A cable swings this lever to index a small cam in a prosthetic elbow's lock. Datum: the camshaft axis, and the step where the shaft drops from 6.95 mm (rear) to 2.95 mm (front).

- The cable pin, 2 mm, is parallel to the shaft and 14.5 mm out. It carries a 3 mm thick cable end, centred 1.6 mm behind the step, which swings from 133° to 88° to the lever and needs 2.2 mm to each side of its centreline.
- The pawl pin, 2 mm, is 7.6 mm out and 0.3 mm above the line to the cable pin. Its front end is peened. The pawl, 3.2 mm thick, shares the cable end's mid-plane.
- The pawl's spring leg needs a rest 1.2 mm below that line, 2 to 3 mm beyond the pawl pin.
- A return spring ends 5 mm behind the step. A fixed plate lies 1.7 to 4.5 mm ahead; its edges stop a 4 mm round on the cable pin's axis after 60°.

The pull is 100 N at worst. It lives in sweat. 300 a year.

Pawl and cable end both work in one plane, so the lever is a fork: two 1.4 mm plates with a 3.4 mm gap, milled from one piece of 303. The steel cuts freely, but its sulphur lets salt sweat pit it. Make the lever of 316L instead: it mills more slowly, but stands sweat.

The rear plate runs on the large shaft diameter with a 7 mm bore, the front one on the journal with 3 mm. The step between them stops the lever from sliding back.

A short bridge along the lower edge joins the plates. Its top is the rest for the pawl's spring, and its outer end slopes to stay 2.2 mm from the cable end's centreline.

A 4 mm boss, 3 mm high, stands on the front round the cable pin. It meets the stops on the pin's own axis, so a hard pull does not bend the arm as a whole against them. But the stop's middle lies 4.7 mm ahead of the cable, so 100 N twists the fork with 470 N mm. The plates, 4.8 mm apart, take this as 98 N each at the shaft, in opposite ways, and bend to about 100 MPa at the bridge; 316L bears 170 MPa. The bridge itself does not hold: 98 N, 11.3 mm from its middle, wrings it with 1100 N mm. Its section is only about 3.5 by 1.65 mm, so the shear comes to some 470 MPa, and 316L yields at about 100 MPa. The pawl pin would share this, but bend in turn. So a hard pull must not end on the boss. Slip a loose brass tube, 3 mm across, 1.5 mm in the bore and about 6.3 mm long, onto the cable between the cable end and the guide that the cable runs into. Trim it so that it stops the pull just before the boss touches: it then takes the 100 N in line with the cable, and the fork is not twisted. If the cam sticks in mid-stroke, 100 N bends the plates at the pawl pin to about 31 MPa. A small countersink takes that pin's peened end.

The part in CadQuery (millimetres):

```python
"""Lever. The origin is on the camshaft axis, 15 mm behind the step; x runs toward the cable pin, and z forward along the shaft."""

import math
import cadquery as cq

RING_Z = 28
RECESS_H = 3
CORK_T = 1.5
BASE_T = 3
CORK_Z = RING_Z + RECESS_H - CORK_T
YOKE_TOP = CORK_Z - BASE_T
CAM_Y, CAM_Z = -10, 11.8
CAM_D = 7
JOURNAL_D = 3
LEVER_L = 14.5
LEVER_EYE_R = 4.8
LEVER_TIP_R = 2.2
LEVER_REST = -52
LEVER_BACK, LEVER_PLATE, LEVER_GAP, LEVER_BOSS_R, LEVER_BOSS_H = 10.3, 1.4, 3.4, 2, 3
BRIDGE_FROM, BRIDGE_TOP, BRIDGE_CLEAR = 9.6, -1.2, 2.2
PAWL_AT = (7.6, 0.3)
PIN_D = 2
PIN_HOLE = 2.1
PEEN = 0.3
LEVER_FRONT = LEVER_BACK + 2 * LEVER_PLATE + LEVER_GAP
FORK_X = (LEVER_BACK + LEVER_FRONT) / 2
GUIDE_AT = (FORK_X, 3)


def polar(r, angle, centre=(0, 0)):
    return (centre[0] + r * math.cos(math.radians(angle)), centre[1] + r * math.sin(math.radians(angle)))


def bearing_of(a, b):
    return math.degrees(math.atan2(b[1] - a[1], b[0] - a[0]))


GUIDE_MOUTH = (GUIDE_AT[1] - CAM_Y, YOKE_TOP - CAM_Z)
TIP_REST = polar(LEVER_L, LEVER_REST)
SWIVEL_REST = bearing_of(TIP_REST, GUIDE_MOUTH)


def lever_outline():
    tip = (LEVER_L, 0)
    touch = math.degrees(math.acos((LEVER_EYE_R - LEVER_TIP_R) / LEVER_L))
    return (
        cq.Workplane("XY", origin=(0, 0, LEVER_BACK))
        .moveTo(*polar(LEVER_EYE_R, -touch))
        .lineTo(*polar(LEVER_TIP_R, -touch, tip))
        .threePointArc((LEVER_L + LEVER_TIP_R, 0), polar(LEVER_TIP_R, touch, tip))
        .lineTo(*polar(LEVER_EYE_R, touch))
        .threePointArc((-LEVER_EYE_R, 0), polar(LEVER_EYE_R, -touch))
        .close()
    )


def lever_bridge():
    """What three saw cuts leave between the plates: clear of the pawl, of its spring and of the cable end."""
    lean, low = SWIVEL_REST - LEVER_REST, -LEVER_EYE_R
    edge = polar(BRIDGE_CLEAR, lean + 90, (LEVER_L, 0))
    at = lambda v: (edge[0] + (v - edge[1]) / math.tan(math.radians(lean)), v)
    return [(BRIDGE_FROM, low), at(low), at(BRIDGE_TOP), (BRIDGE_FROM, BRIDGE_TOP)]


lever = lever_outline().extrude(LEVER_FRONT - LEVER_BACK)

# the boss meets the fixed plate's edges at both ends of the stroke
boss = cq.Workplane("XY", origin=(LEVER_L, 0, LEVER_FRONT)).circle(LEVER_BOSS_R).extrude(LEVER_BOSS_H)
lever = lever.union(boss)

gap = (
    cq.Workplane("XY", origin=(0, 0, FORK_X))
    .circle(2 * LEVER_L)
    .polyline(lever_bridge())
    .close()
    .extrude(LEVER_GAP / 2, both=True)
)
lever = lever.cut(gap)
lever = lever.cut(cq.Workplane("XY").circle(CAM_D / 2).extrude(FORK_X))

lever = (
    lever.copyWorkplane(cq.Workplane("XY", origin=(0, 0, LEVER_FRONT)))
    .pushPoints([PAWL_AT])
    .cskHole(PIN_D, PIN_D + 2 * PEEN, 90)
)
lever = (
    lever.copyWorkplane(cq.Workplane("XY", origin=(0, 0, LEVER_FRONT + LEVER_BOSS_H)))
    .pushPoints([(0, 0)])
    .hole(JOURNAL_D)
    .pushPoints([(LEVER_L, 0)])
    .hole(PIN_HOLE)
)

result = lever
```
